- Closes the left side of a clinic cart that holds a transformer and servo drives; it must let air in and keep fingers out.
- Positions are from the cart's front (y) and the floor (z), in mm. The front post's rear face is at y = 45, the rear post's front face at y = 655, the bottom rail's top at z = 117 and the top rail's underside at z = 650.
- From z = 540 up, a post leans back by 27° and cuts off the front top corner; its rear face starts there at y = 50.5.
- M6 blocks in both posts have their threads 15 mm from the post's face; their height is free.
- The face should lie flush with the frame. The blocks suit a 9 mm thickness.
- Removable for service; ten a year.

A panel inside the frame's opening lies flush and hides its own edges. I leave 0.5 mm at the straight sides, which gives 609 x 532 mm, and about 1 mm along the leaning post, where the frame's angle may vary. Just under that post's foot the gap opens to 6.6 mm, still too narrow for a finger. Four M6 screws, at heights 170 and 490, hold it to the blocks.

Air enters low, through four slots of 200 x 8 mm. That is about 63 cm² in all, and 8 mm keeps out a 12 mm test finger.

Faced plywood, 9 mm thick, suits the blocks, insulates, and gives the cart a furniture-like face. A router cuts outline, slots and holes in one clamping; varnish then seals the edges against wet cloths.

CAD program (CadQuery, mm):

```python
"""Left panel, drawn lying flat: X is the cart's y, Y is the height z, and the outer face is at Z = 0."""

import math
import cadquery as cq

CLEAR = {3: 3.4, 4: 4.5, 5: 5.5, 6: 6.6, 8: 9, 10: 11}
CART_D = 700
CART_TOP = 695
P = 45
BASE_Z = 72
NOSE_Z = 540
SLOPE = 27
POST_Z = BASE_Z + P
PANEL_T, PANEL_GAP, PANEL_SCREW = 9, 0.5, 15
SIDE_SCREWS_Z = (170, 490)
TAN_SLOPE = math.tan(math.radians(SLOPE))
SIDE_SCREWS_Y = (P + PANEL_SCREW, CART_D - P - PANEL_SCREW)


def vents(x, y, count, length):
    return (
        cq.Workplane("XY", origin=(x, y, 0))
        .rarray(1, 22, 1, count)
        .slot2D(length, 8)
        .extrude(PANEL_T)
    )


y0, y1, z0, z1 = P + PANEL_GAP, CART_D - P - PANEL_GAP, POST_Z + PANEL_GAP, CART_TOP - P - PANEL_GAP
knee = NOSE_Z - 12
outline = [(y0, z0), (y1, z0), (y1, z1), (y0 + (z1 - knee) * TAN_SLOPE, z1), (y0, knee)]

result = (
    cq.Workplane("XY")
    .polyline(outline)
    .close()
    .pushPoints([(y, z) for y in SIDE_SCREWS_Y for z in SIDE_SCREWS_Z])
    .circle(CLEAR[6] / 2)
    .extrude(PANEL_T)
    .cut(vents(CART_D / 2, 200, 4, 200))
)
```
